We need a foot that fixes a 1.2 kg switch to an earthed, vertical back plate. It goes at the upper left corner and, turned half round, at the lower right. Two mirror-image feet hold the other corners.

The body's rear corner has a seat 1.5 mm deep at the back and at least as deep at the side. It begins 33.8 mm above the body's mid-height and runs to the body's top at 51. The side seat reaches 12.2 mm forward of the plate. The body's edge between the back and side seats is cut back at least 0.6 mm each way, to clear a bend. A 4 mm pin enters the body there, 7.5 mm forward of the plate and 40 mm up.

The M5 mounting screw is 59 mm up and 4.7 mm inward of the side seat's floor. The left and right screws are 70 mm apart. Customers drill the plate themselves. Nothing may stand higher than 72.5 mm. Hot gas leaves the body from 13.5 mm inward, and earthed metal must stay short of that.

The handle's 5 Nm turns the body on its four feet. A pull on the latched door also reaches them; no figure is set. Quantity: 60,000 a year.

An angle of sheet steel fills the corner seat and adds nothing to the body's depth. It is pierced, notched and bent from 1.52 mm steel, then zinc plated.

The side leg is 12 mm deep and 17 high, and the pin through it ties the foot to the body. The back leg lies flat on the plate and runs up to a fork. It ends 11 mm inward of the seat's floor, 2.5 mm short of the gas.

The fork's slot is 5.5 mm wide, the usual clearance for M5, and open at the top, so a hole drilled a little too high still works. Prongs of 3.5 mm stand on each side. The fork ends 65 mm up, inside the limit.

The fork is flat over its full width, while the metal just below it is bent. A notch 1.6 mm high parts the two, or the sheet would tear at the end of the bend.

The handle's load is small: 5 Nm / (4 x 0.069 m) = 18 N a foot. A hard pull on the door is to be tested.

The model, in CadQuery:

```python
"""Foot.

X runs inward from the side leg's outer face, which lies 1.52 mm outside the side seat's floor.
Y is 0 at the plate and negative forward of it. Z runs up from the body's mid-height.
FOOT_PIN's first figure counts from a line AXIS_DEPTH forward of the plate.
"""

import cadquery as cq

AXIS_DEPTH, AXIS_HEIGHT = 33, 65
HALF_HEIGHT = 50
FOOT_PIN = (-25.5, 40)
FOOT_PIN_R = 2
FOOT_WIDTH, FOOT_DEPTH, FOOT_START, FOOT_BEND = 12.5, 12, 34, 0.8
FORK_SLOT, FORK_Y = 5.5, 59  # ISO 273 clearance for M5
STEEL = 1.52


def span(x0, x1, z0, z1):
    return cq.Workplane("XZ").moveTo(x0, z0).rect(x1 - x0, z1 - z0, centered=False).extrude(STEEL)


def make_foot():
    outer = STEEL + FOOT_BEND
    foot = (
        cq.Workplane("XY", origin=(0, 0, FOOT_START))
        .moveTo(FOOT_WIDTH, 0)
        .lineTo(outer, 0)
        .tangentArcPoint((0, -outer), relative=False)
        .lineTo(0, -FOOT_DEPTH)
        .lineTo(STEEL, -FOOT_DEPTH)
        .lineTo(STEEL, -outer)
        .tangentArcPoint((outer, -STEEL), relative=False)
        .lineTo(FOOT_WIDTH, -STEEL)
        .close()
        .extrude(HALF_HEIGHT + 1 - FOOT_START)
        .edges("|X")
        .edges("<Y")
        .fillet(2)
    )
    slot = (
        cq.Workplane("XZ")
        .moveTo(FOOT_WIDTH / 2, AXIS_HEIGHT)
        .slot2D(2 * (AXIS_HEIGHT - FORK_Y) + FORK_SLOT, FORK_SLOT, 90)
        .extrude(STEEL)
    )
    fork = (
        span(0, FOOT_WIDTH, HALF_HEIGHT + 2.6, AXIS_HEIGHT)
        .cut(slot)
        .edges("|Y")
        .edges(">Z")
        .fillet(1.6)
        .union(span(STEEL + FOOT_BEND + 0.8, FOOT_WIDTH, HALF_HEIGHT, HALF_HEIGHT + 3))  # neck beside the bend relief
    )
    pin = (
        cq.Workplane("YZ")
        .moveTo(-AXIS_DEPTH - FOOT_PIN[0], FOOT_PIN[1])
        .circle(FOOT_PIN_R)
        .extrude(STEEL)
    )
    return foot.union(fork).cut(pin)


result = make_foot()
```
